On a glass lifter, each suction pad must slide by hand along a 40 mm square steel bar and lock at holes in the bar's side. This part is the slider. A spring latch with an 8 mm pin is mounted on one side through a welded boss, whose spigot is 21.8 mm in diameter and 4 mm long. A pad plate is welded to a neighbouring side. The pad carries 1.23 kN downwards, along the bar, 80 mm from the bar's axis. The same part is welded over a 40 mm square tube on the guide arm, to carry a latch or a stop screw there. With eight pads and two arm tubes the need is 200 a year.

A short piece of standard square tube already has the right form. I take 50 × 50 × 4 in S355: its 42 mm bore leaves 1 mm all round a 40 mm bar, enough for zinc and dirt, and still fits the arm's tube for welding. That holds only without the weld bead that such tube has along its seam inside: it can stand 1 mm or more high and make the slider jam, so it is ground flush over the whole 80 mm.

The pad's load tries to tip the slider with 1.23 kN × 80 mm = 98 N·m. At 80 mm long, the ends of the sleeve press on the bar with about 1.2 kN each. Half the length would double that and make it jam more easily when moved by hand.

The only other machining is a 22 mm hole in one wall, at mid-length, for the boss's spigot. The wall is as thick as the spigot is long, so nothing stands into the bore. Pieces are sawn, ground along the seam inside, drilled and drum-deburred, then zinc plated after welding.

CAD program (build123d, mm):

```python
"""Latch sleeve."""

from functools import cache
from build123d import *

CORNER = 1.5  # outer corner radius of a hollow section, in walls
LATCH_SEAT = 22
HOLDER = 50
HOLDER_WALL = 4
HOLDER_L = 80
UP = (0, 0, 1)
RIGHT = (1, 0, 0)
BACK = (0, 1, 0)
CUT = Mode.SUBTRACT


def at(x=0, y=0, z=0, up=UP, along=None):
    """A place whose own z points along `up`, and its own x along `along`."""
    return Location(Plane((x, y, z), x_dir=along or (BACK if abs(up[0]) == 1 else RIGHT), z_dir=up))


def rectangle(x0, x1, y0, y1, r=0):
    with BuildSketch() as sketch, Locations(((x0 + x1) / 2, (y0 + y1) / 2)):
        RectangleRounded(x1 - x0, y1 - y0, r) if r else Rectangle(x1 - x0, y1 - y0)
    return sketch.sketch


def centred(w, h, r=0):
    return rectangle(-w / 2, w / 2, -h / 2, h / 2, r)


def hollow_section(w, h, wall):
    return centred(w, h, CORNER * wall) - centred(w - 2 * wall, h - 2 * wall, (CORNER - 1) * wall)


def rod(way, d, length, *starts, mode=Mode.ADD):
    with Locations(*[at(*start, up=way) for start in starts]):
        Cylinder(d / 2, length, align=(Align.CENTER, Align.CENTER, Align.MIN), mode=mode)


def drill(way, d, depth, *mouths):
    rod(way, d, depth, *mouths, mode=CUT)


@cache
def make_latch_sleeve():
    with BuildPart() as sleeve:
        extrude(hollow_section(HOLDER, HOLDER, HOLDER_WALL), amount=HOLDER_L / 2, both=True)
        drill(RIGHT, LATCH_SEAT, HOLDER_WALL, (-HOLDER / 2, 0, 0))
    return sleeve.part


result = make_latch_sleeve()
```
